A pool robot leans back on its charging dock, and two legs behind the dock keep it from tipping. This one is for the left.

X is sideways from the dock's middle, Y rearward, Z up from the deck, in mm. The leg plugs into two sockets in the dock's sloping back:
- lower: 36.6 wide and 22.6 long, centred at Y 84, ceiling at Z 28;
- upper: 12.6 wide and 22.6 long, centred at Y 138, ceiling at Z 118.

The leg's outer face lies at X −128 in both. Each ceiling has a hole at X −122.25 for a 3.5 mm thread-forming screw from above. The back's face runs at 60° from Y 80 at the floor. A rubber foot, 14 across and 1.5 thick, goes under the leg at X −114, Y 276.

If a robot full of water is dropped on carelessly, that foot takes 100 N. Outdoors, wet. 100,000 a year.

With the foot almost 200 mm behind the lower socket, a plain beam would bend a good deal. The two sockets, 90 mm apart in height, allow a triangle: a bar along the deck, a strut rising at about 30° to the upper socket, and the dock's back as the third side. The foot's 100 N then becomes some 200 N along the strut, about 2 MPa on its section.

The joints' stiffness matters more than strength, so I take nylon with 30 % glass.

Both members are a 2.5 mm web with flanges round the edge, so the walls cool evenly. The bar is 36 mm wide, which fills its socket and gives the rubber foot a seat. The strut needs only 12 mm. Three cross ribs tie the bar's wide flanges to the web.

The injection mould parts in the web. One slide forms both screw holes, which lie in 8 mm bosses under the socket ceilings.

The part in CadQuery (millimetres):

```python
"""Left leg. Its x and y are the dock's Y and Z; its z runs along the dock's X from the middle of the web, at X −122.25, and so points inward."""

import math
import cadquery as cq

FINE_DRAFT = math.tan(math.radians(0.6))  # the leg's outline, pocket and ribs
WALL = 2.5
COVE = WALL / 2
PILOT = 0.8  # of a thread-forming screw's diameter
MEDIUM = 3.5
LEG_X, LEG_WIDTH, STRUT_WIDTH, LEG_RECESS = 128, 36, 12, 4.5  # its outer face
LEG_SEATS = [(84, 28), (138, 118)]  # y and z of the two sockets
LEG = [(73, 1.5, 0), (133, 1.5, 2), (151, 11, 5), (236, 11, 5), (254, 1.5, 2), (298, 1.5, 1), (298, 21, 14), (149, 108, 6), (149, 118, 0), (127, 118, 0), (127, 92, 6), (226, 36, 1.5), (235, 35.5, 1.5), (235, 28, 1.5), (73, 28, 0)]


def outline(corners, inset=0.0, z=0.0):
    """The anticlockwise polygon (x, y, corner radius), moved inward by inset, as a wire at height z."""
    points, runs = [cq.Vector(c[0], c[1], z) for c in corners], []
    for k, corner in enumerate(corners):
        before = (points[k] - points[k - 1]).normalized()
        after = (points[(k + 1) % len(points)] - points[k]).normalized()
        turn = math.atan2(before.cross(after).z, before.dot(after))
        inward = cq.Vector(0, 0, 1).cross(before + after).normalized()
        tip = points[k] + inward * (inset / math.cos(turn / 2))
        radius = max(corner[2] - inset * math.copysign(1, turn), 0.2) if corner[2] else 0
        reach = radius * math.tan(abs(turn) / 2)
        crown = tip + inward * math.copysign(radius * (1 / math.cos(turn / 2) - 1), turn)
        runs.append((tip - before * reach, crown, tip + after * reach, radius))
    edges = []
    for (start, crown, end, radius), following in zip(runs, runs[1:] + runs[:1]):
        if radius:
            edges.append(cq.Edge.makeThreePointArc(start, crown, end))
        if (following[0] - end).Length > 1e-4:
            edges.append(cq.Edge.makeLine(end, following[0]))
    return cq.Wire.assembleEdges(edges)


def stack(corners, *levels):
    """The solid through one outline at several (z, inset)."""
    return cq.Workplane(obj=cq.Solid.makeLoft([outline(corners, inset, z) for z, inset in levels], True))


def pilot(x, y, screw, depth):
    """The hole for a thread-forming screw, with its lead-in."""
    r = PILOT * screw / 2
    return (
        cq.Workplane("XY", origin=(x, y, 0))
        .polyline([(0, 1), (r + 0.4, 1), (r + 0.4, 0), (r, -0.6), (r - 0.009 * depth, -depth), (0, -depth)])
        .close()
        .revolve(360, (0, 0, 0), (0, 1, 0))
    )


def rib(x0, x1, y0, y1, root, tip):
    corners = [(x0, y0, 0), (x1, y0, 0), (x1, y1, 0), (x0, y1, 0)]
    return stack(corners, (tip, FINE_DRAFT * abs(tip - root)), (root, 0))


LEG_WEB_X = LEG_X - LEG_RECESS - WALL / 2


def make_right_leg():
    """Its side view lies in x and y; z points outward from the middle of its web."""
    outer, inner = LEG_X - LEG_WEB_X, LEG_X - LEG_WIDTH - LEG_WEB_X
    leg = stack(LEG, (inner, -inner * FINE_DRAFT), (0, 0), (outer, outer * FINE_DRAFT))

    wall = WALL - FINE_DRAFT * (inner + WALL / 2 + COVE)
    pocket = stack(
        LEG,
        (inner, WALL),
        *((-WALL / 2 - COVE * (1 - math.sin(a)), wall + COVE * (1 - math.cos(a))) for a in (0, math.pi / 4, math.pi / 2)),
    )  # its floor's edge is eased
    recess = stack(LEG, (WALL / 2, WALL + 2.5), (WALL / 2 + 1.2, WALL + 0.7), (outer, WALL - 0.4))
    leg = leg.cut(recess).cut(pocket)

    for x, y in LEG_SEATS:
        leg = leg.union(cq.Workplane("XZ", origin=(x, y, 0)).circle(4).extrude(14))
    for x, low in ((110, 2.5), (190, 12), (270, 2.5)):
        leg = leg.union(rib(x - 0.9, x + 0.9, low, LEG_SEATS[0][1] - 1, 0, inner + 2))

    # the strut is slimmer than the bar
    y0, z0 = LEG_SEATS[0][1] + 0.01, inner - 1
    leg = leg.cut(
        cq.Workplane("XY", origin=(100, y0, z0)).box(220, 130 - y0, outer - STRUT_WIDTH - z0, centered=False)
    )
    for x, y in LEG_SEATS:
        leg = leg.cut(pilot(x, y, MEDIUM, 12))
    return leg


result = make_right_leg().mirror("XY")
```
